This hub carries the right rear tyre of a model car and takes the drive from a plastic gear. One is needed. Distances are outboard from the tyre's mid-plane.

- Tyre: foam, 42 mm bore, about 11.5 wide at the bore, glued on.
- Axle: 3.99 mm, with a flat 1.6 from its axis and 4 long, centred at 9.7.
- Gear: from 12.5 to 16.5, bore 8, held by three M2 × 10 screws on a 12.5 mm circle. It must run true.
- Axle bearing: its inner ring, 5.6 across, starts at 21. The hub sets the axle's end position against this ring and may touch no other part of the bearing.

Torque reaches 0.1 N m, and the tyre carries up to 38 N. Keep it light, since the motor has only a few watts.

Tyre, gear and axle must share one axis, so rim, spigot and bore are turned, in 6061-T6. The mill then adds the holes.

The rim is 42 mm outside and 39 inside, with a 43 mm lip at its inner edge that locates the tyre while the glue sets. A 2 mm web with six 8 mm holes joins it to the boss and keeps weight down.

The boss is 17 mm across, which leaves 1.25 mm of metal outside the M2 threads. A 7.98 mm spigot centres the gear, so the screws only clamp and drive: 100 N mm over three screws at 6.25 mm is about 5 N each. The M3 grub screw enters at 9.7 mm, midway between two of them.

Beyond the gear, a nose 5.5 mm across runs out to 21 mm and meets only the bearing's inner ring.

The part in CadQuery (millimetres):

```python
"""Driven hub."""

import cadquery as cq

PITCH = {2: 0.4, 3: 0.5}  # ISO metric coarse threads
LEAD_IN = 0.3
RIM_D, RIM_BORE, RIM_Z, LIP_D, LIP_W = 42, 39, (-7, 6), 43, 1
WEB_Z, WEB_HOLES, WEB_HOLE_D, WEB_HOLE_R = (-4, -2), 6, 8, 14
AXLE_D = 4
ABUTMENT_D = 5.5
GEAR_W = 4
GEAR_SEAT = 12.5
GEAR_SCREWS = 3
GEAR_SCREW_R = 6.25
SPIGOT_D = 7.98
DRIVEN_BOSS_D, DRIVEN_NOSE, GEAR_THREAD = 17, 21, 7
HUB_GRUB = 9.7


def tap(d, depth):
    """A cutter for a blind tapped hole down from the origin, drilled three pitches deeper."""
    thread = cq.Workplane("XY").circle(d / 2).extrude(-depth)
    drill = cq.Workplane("XY").circle((d - PITCH[d]) / 2).extrude(-(depth + 3 * PITCH[d]))
    return thread.union(drill).val()


def hub(boss):
    """Rim and web round a boss, which is given as (radius, z) points from the web's outer face to the axis."""
    (low, high), (web_low, web_high) = RIM_Z, WEB_Z
    rim = [(RIM_BORE / 2, web_low), (RIM_BORE / 2, low), (LIP_D / 2, low), (LIP_D / 2, low + LIP_W), (RIM_D / 2, low + LIP_W)]
    rim += [(RIM_D / 2, high - LEAD_IN), (RIM_D / 2 - LEAD_IN, high), (RIM_BORE / 2, high), (RIM_BORE / 2, web_high)]
    return (
        cq.Workplane("XZ")
        .polyline([(0, web_low), *rim, *boss])
        .close()
        .revolve(360, (0, 0, 0), (0, 1, 0))
        .copyWorkplane(cq.Workplane("XY", origin=(0, 0, web_high)))
        .polarArray(WEB_HOLE_R, 0, 360, WEB_HOLES)
        .hole(WEB_HOLE_D)
    )


spigot, spigot_top = SPIGOT_D / 2, GEAR_SEAT + GEAR_W
boss = [(DRIVEN_BOSS_D / 2, WEB_Z[1]), (DRIVEN_BOSS_D / 2, GEAR_SEAT), (spigot, GEAR_SEAT), (spigot, spigot_top - LEAD_IN), (spigot - LEAD_IN, spigot_top)]
blank = hub([*boss, (ABUTMENT_D / 2, spigot_top), (ABUTMENT_D / 2, DRIVEN_NOSE), (0, DRIVEN_NOSE)])
wheel = (
    blank.copyWorkplane(cq.Workplane("XY", origin=(0, 0, DRIVEN_NOSE)))
    .hole(AXLE_D)
    .copyWorkplane(cq.Workplane("XY", origin=(0, 0, GEAR_SEAT)))
    .polarArray(GEAR_SCREW_R, 180, 360, GEAR_SCREWS)
    .eachpoint(tap(2, GEAR_THREAD), True, combine="cut")
    .copyWorkplane(cq.Workplane("YZ", origin=(DRIVEN_BOSS_D / 2, 0, HUB_GRUB)))
    .hole(3, DRIVEN_BOSS_D / 2)  # M3 grub screw
)

result = wheel
```
